A cooking station's cabinet needs an upright at each corner, 1,200 a year, to carry the deck and towers. It stands on a welded caster pad at level 0 and ends under the deck sheet at 653.5 mm. Horizontal rails, 30 mm high, butt against two neighbouring faces at both ends, and flat side sheet is welded outside. When the machine rocks on two casters, one corner takes 1.2 kN, and the swivelling wheel can touch the floor up to 62 mm from the upright's axis. The kitchen is wet and greasy.

Everything that meets this upright is flat and square to it, so I use square tube, which the rails and the sheet can touch without coping. Stainless 304 suits the wet kitchen and welds to the other parts.

A 30 x 30 mm section matches the rails' height. With a 2 mm wall, the corner load at 62 mm gives 74 N m. Even bent across its diagonal, the tube sees about 53 MPa, and the load's direct push on its 217 mm² adds 6 MPa. That makes 59 MPa, well under the roughly 210 MPa at which 304 yields.

The piece is a plain saw cut of 653.5 mm with no holes. Both ends are alike, so it can't be welded in upside down.

The model, in build123d:

```python
"""Post, centred on the origin: its foot, the brief's level 0, is at z = -326.75."""

from functools import cache
from build123d import *

SKIN = 1.5
CUT = Mode.SUBTRACT
SKIRT_Z = 105
DECK_Z = 760
UNDER_DECK = DECK_Z - SKIN
TUBE, TUBE_WALL, TUBE_R = 30, 2, 3  # welded frame
POST_L = UNDER_DECK - SKIRT_Z


def spot(axis, uv, level):
    """A point from its level along an axis and its two other coordinates, in the order x, y, z."""
    return {"X": (level, *uv), "Y": (uv[0], level, uv[1]), "Z": (*uv, level)}[axis]


def outline(corners):
    """A sketch through corners (u, v), or (u, v, radius) where they are rounded."""
    with BuildSketch() as sketch:
        Polygon(*[corner[:2] for corner in corners], align=None)
        for u, v, *radius in corners:
            if radius:
                fillet(sketch.vertices().sort_by_distance((u, v, 0))[0], radius[0])
    return sketch.sketch


def oblong(us, vs, radius=0):
    return [(us[i], vs[j], radius)[:3 if radius else 2] for i, j in ((0, 0), (1, 0), (1, 1), (0, 1))]


def span(size, middle=0):
    return (middle - size / 2, middle + size / 2)


def prism(axis, levels, section, mode=Mode.ADD, place=Location()):
    """Extrudes a sketch, or a list of corners, between two levels along an axis."""
    low, high = sorted(levels)
    plane = {"X": Plane.YZ.offset(low), "Y": Plane.XZ.offset(-low), "Z": Plane.XY.offset(low)}[axis]
    faces = [face.moved(place * plane.location) for face in (outline(section) if isinstance(section, list) else section).faces()]
    extrude(faces, high - low, dir=Plane(place).from_local_coords(spot(axis, (0, 0), 1)) - place.position, mode=mode)


def square_tube(axis, levels):
    prism(axis, levels, oblong(span(TUBE), span(TUBE), TUBE_R))
    prism(axis, levels, oblong(span(TUBE - 2 * TUBE_WALL), span(TUBE - 2 * TUBE_WALL), TUBE_R - TUBE_WALL), CUT)


@cache
def make_post():
    with BuildPart() as post:
        square_tube("Z", span(POST_L))
    return post.part


result = make_post()
```
